Each broad face of a servo's metal case has an opening that shows the position sensor, and foam dust must not get in there. Take X from the output axis toward the cable end and Z up from the opening's lower edge, in mm.

- Opening: X −3.7 to 3.7, Z 0 to 3.5. The sensor inside lies 0.05 below the surface.
- The lower edge is also a joint between two case parts; the lower one is flat down to Z −4.3.
- An upper joint at Z 5.9 must stay free, so that the gears can be reached.
- The flat face ends at X 4.7.
- The wing skin is 0.25 away from the face.
- Nothing moves against it. 10,000 are needed a year, two per servo.

With 0.25 mm to the wing skin, only a film will do. I die-cut it from self-adhesive PET, 0.05 mm thick.

It measures 10 × 8 mm and lies from X −5.5 to 4.5 and from Z −2.2 to 5.8. That gives 0.8 mm of grip at the narrow side, where the face ends, and about 2 mm on the other three. The top edge stops 0.1 mm short of the upper joint, so the gears can be reached without peeling anything.

Along the bottom it has to cross the lower joint, because the opening runs right down to it. The label therefore must be replaced after that joint has been opened.

The corners have a radius of 0.1 mm. The shape is symmetrical, so one cutting die serves both faces.

The part in build123d (millimetres):

```python
"""Window label, drawn flat. The origin is the middle of its adhesive side, at X -0.5 and Z 1.8 in the brief;
Y here runs along the brief's Z, and Z here is the film's thickness."""

from build123d import *

FILM_T = 0.05
LABEL_L = 10.0
LABEL_W = 8.0
LABEL_R = 0.1
length = LABEL_L
width = LABEL_W

with BuildPart() as sheet:
    with BuildSketch():
        RectangleRounded(length, width, LABEL_R)
    extrude(amount=FILM_T)

result = sheet.part
```
